- Grips the far side of a log while a fixed toe holds the near side; a lever then rolls the log.
- Datum: the pivot, an M10 bolt between two plates 11.5 mm apart. The toe's tip is 250 mm ahead and 3 mm higher.
- Logs of 200 to 381 mm lie against the toe and on a socket whose top is 27 mm below the pivot at the toe and 18 mm below it at the pivot.
- Swings freely through 123 degrees. Shut, its shank slopes 40 degrees up towards the toe, on a stop cut to suit it. The points must then be 30 mm apart.
- More pull should drive the point deeper.
- Loads at the point: 3.4 kN along the line from pivot to point; separately, 400 N sideways.
- Frost, rain, knocks. 4,000 a year.

The hook must reach round a 381 mm log, so its middle stands well off the line of pull: 85 mm at the crown. 3.4 kN there means 288 Nm. On a section 23 mm wide and 10 mm thick, bending and tension add up to about 340 MPa, a little more on the inside of the curve. That is too close for S355. C45, hardened and tempered right through, yields at 430 MPa or more.

The profile is laser-cut: a straight shank of 121 mm that lies flat on its stop, a crown of 120 mm radius that turns 73 degrees, a short forearm and a point 35 mm long. The point is ground and the hook powder-coated. The point aims 50 degrees off the line of pull, so 0.64 of the pull drives it in. Shut, with its shank at 40 degrees, it rests 30 mm from the toe's tip, as asked. A shank of 139 mm and a turn of 69 degrees would leave it 43 mm away, 13 mm too far. The shorter shank still clears a 381 mm log by 22 mm as the point touches the bark.

The 10 mm plate leaves 1.5 mm of side play. The eye is 11 mm, so that the hook falls freely on its bolt.

The part in CadQuery (millimetres):

```python
"""Hook. The pivot is the origin and the shank lies level along -X, towards the toe; on the tool its shut slope is added."""

from math import asin, cos, degrees, radians, sin
import cadquery as cq

EYE_D = 11
# SHANK_L and CROWN_TURN bring the shut point to 30 from the toe's tip
HOOK_T, HOOK_W, SHANK_L, CROWN_R, CROWN_TURN, FOREARM_L, POINT_L = 10, 23, 121, 120, 73, 32, 35


def polar(length, angle):
    return cq.Vector(length * cos(radians(angle)), length * sin(radians(angle)))


CROWN = cq.Vector(-SHANK_L, -CROWN_R)
OUTWARD = polar(1, 90 + CROWN_TURN)
THROAT = CROWN + OUTWARD * (CROWN_R - HOOK_W / 2) + polar(FOREARM_L, 180 + CROWN_TURN)


def point_angle(point_l):
    """The ground bevel of the chisel point runs out into the round nose."""
    return degrees(asin(HOOK_W / point_l))


def hook_profile(point_l=POINT_L):
    half = HOOK_W / 2
    back = CROWN + OUTWARD * (CROWN_R + half)
    belly = CROWN + OUTWARD * (CROWN_R - half)
    nose = THROAT + OUTWARD * HOOK_W
    nose_turn = 90 + point_angle(point_l)
    tip = THROAT - OUTWARD * point_l
    return (
        cq.Workplane("XY")
        .moveTo(0, -half)
        .threePointArc((half, 0), (0, half))
        .lineTo(-SHANK_L, half)
        .threePointArc(CROWN + polar(CROWN_R + half, 90 + CROWN_TURN / 2), back)
        .lineTo(nose.x, nose.y)
        .threePointArc(
            THROAT + polar(HOOK_W, 90 + CROWN_TURN + nose_turn / 2),
            THROAT + polar(HOOK_W, 90 + CROWN_TURN + nose_turn),
        )
        .lineTo(tip.x, tip.y)
        .lineTo(THROAT.x, THROAT.y)
        .lineTo(belly.x, belly.y)
        .threePointArc(CROWN + polar(CROWN_R - half, 90 + CROWN_TURN / 2), (-SHANK_L, -half))
        .close()
    )


hook = (
    hook_profile()
    .extrude(HOOK_T / 2, both=True)
    .edges("|Z")
    .edges(cq.selectors.NearestToPointSelector(THROAT.toTuple()))
    .fillet(2)
    .faces(">Z")
    .workplane(origin=(0, 0, 0))
    .hole(EYE_D)
)

result = hook
```
